- Carries the two toothed pulleys that move a pipetting machine's tower sideways: a large one driven by the motor, and a small one that pulls on a fixed belt.
- Heights run upward from the lower bearing's bottom face.
- Two ball bearings, bore 5 mm, from 0 to 5 and from 10 to 15 mm.
- Small pulley, bore 5.02 mm, from -17.3 to 0; its M3 set screw is at -3.5.
- Large pulley, bore 5.02 mm, from 15 to 24; its M3 set screw is at 19.7. Both set screws press from the same side.
- Peak torque 0.45 N m, reversing. The belt pulls across the shaft with 100 N, 14 mm below the lower bearing's middle.
- Free height: -20 to 26 mm.
- Dry indoor use; 300 a year.

Bearings and pulleys all have 5 mm bores, so the shaft is one plain diameter, with no shoulders to turn. Bending decides whether 5 mm is enough: 100 N x 14 mm = 1400 N mm gives 32 x 1400/(π x 125) = 114 MPa at the lower bearing. Stainless 303 bears that, cuts freely and needs no coating.

The length is 41 mm, from -17 to 24, so both pulleys are filled almost from end to end. The bar is sawn, turned and then ground, because the bearings need a true seat.

A set screw on a round shaft slips and raises a burr that jams the pulley. Each screw therefore gets a milled flat, 5 mm long and 0.5 mm deep, centred on it. Both flats lie on the same side, so one clamping makes them. Chamfers of 0.4 mm lead the bearings on.

CAD program (CadQuery, mm):

```python
"""Drive shaft. Its lower end is on z = 0, which is -17 in the brief's heights; SHAFT_Z, SHORT_BELT_Z and the screws' seats are heights in the machine, 40 more than the brief's."""

import cadquery as cq

SHAFT_D = 5
SHAFT_Z = (23, 64)
SHORT_BELT_Z = 59.7

SHAFT_FLAT, SHAFT_FLATS = (5, 0.5), [seat - SHAFT_Z[0] for seat in (36.5, SHORT_BELT_Z)]  # for the set screws

d, length = SHAFT_D, SHAFT_Z[1] - SHAFT_Z[0]
shaft = cq.Workplane("XY").circle(d / 2).extrude(length).faces("<Z or >Z").edges().chamfer(0.4)
for z in SHAFT_FLATS:
    flat = cq.Workplane("XY").box(d, 2 * d, SHAFT_FLAT[0])
    shaft = shaft.cut(flat.translate((SHAFT_FLAT[1] - d, 0, z)))

result = shaft
```
